Each thigh of a pulldown user pushes up against a pad with about 600 N, many times a day. The foam for that pad is bonded to a flat board, 102 × 198 mm with 19 mm corner radii, and gets a tight cover of 1 mm coated cloth, sewn from a top panel and a side band. Two tee nuts lie on the board under the foam, 120 mm apart on its long centre line, with flanges 22 mm across and 1.5 mm high. It must spread the push and leave no hard edge against the leg. 600 pieces a year.

Over the whole face the push is 600 / (102 × 198), about 30 kPa, and the foam must not bottom out on the board. That hangs on its hardness more than on its thickness: ordinary seat foam gives way by 40% at under 10 kPa and would be pressed nearly flat. I make it 30 mm thick, in a firm grade that takes at least 30 kPa at 40% compression, so that an even push sinks it 12 mm at most. How far it sinks with the chosen grade is to be tested.

The outline follows the board exactly, so the side band lies flat over the joint. All edges on the thigh's side are rounded to 12 mm. This takes away the hard edge, and the cloth can turn from side to top without a crease, with the seam where the round begins. The edge on the board's side stays sharp, for a full bond. The foam gives way over the tee nuts' flanges, so it needs no pockets for them. The block is routed from sheet foam, with a rounding cutter for the edge, so it needs no mould.

The part in CadQuery (millimetres):

```python
"""Thigh foam, drawn with the thigh's side up; z = 0 is the board's far face."""

import cadquery as cq

PAD_ROUND = 12
BOARD = 12
FOAM = 30
COVER = 1
THIGH_PAD = (104, 200)
THIGH_PAD_R = 20

bottom = BOARD
top = BOARD + FOAM
edge = PAD_ROUND

result = (
    cq.Workplane("XY")
    .workplane(offset=bottom)
    .rect(THIGH_PAD[0] - 2 * COVER, THIGH_PAD[1] - 2 * COVER)
    .extrude(top - bottom)
    .edges("|Z")
    .fillet(THIGH_PAD_R - COVER)
    .faces(">Z")
    .edges()
    .fillet(edge)
)
```
